Each motor needs a plate with its ratings and serial number that stays readable for the motor's life. It goes on the housing's top pad: painted aluminium, flat over about 75 mm across and 180 mm along. The printed field needs at least 40 x 28 mm.

The surface can reach 120 °C, and the robot is washed down with detergent. The housing behind that pad is sealed, and nothing may pierce it. The arm's tunnel leaves 7.5 mm above the pad. We use 6,000 a year, each with its own number.

Nothing may pierce the sealed housing, so the plate is glued. Polyester film with an adhesive rated for the warm surface suits this; a paper label would soften in the wash. Print and adhesive still need a test with the customer's detergent.

The label is 45 x 33 mm, which leaves about 2.5 mm round the printed field. It lies wholly on the flat, so no edge is bent round a corner and pulls itself up. The corners have a 1 mm radius, since a sharp corner lifts first. At 0.1 mm thick it gives a water jet hardly any edge and takes next to nothing of the tunnel's room.

A steel-rule die cuts the outline from printed self-adhesive film.

CAD program (FreeCAD, mm):

```python
"""Rating label."""

import FreeCAD as App
import Part
from FreeCAD import Vector

LABEL_L = 45
LABEL_W = 33
LABEL_T = 0.1

label = Part.makeBox(LABEL_L, LABEL_W, LABEL_T, Vector(-LABEL_L / 2, -LABEL_W / 2, 0))
corners = [e for e in label.Edges if abs(e.Vertexes[0].Z - e.Vertexes[-1].Z) > LABEL_T / 2]
label = label.makeFillet(1, corners)

result = label
Part.show(result)
```
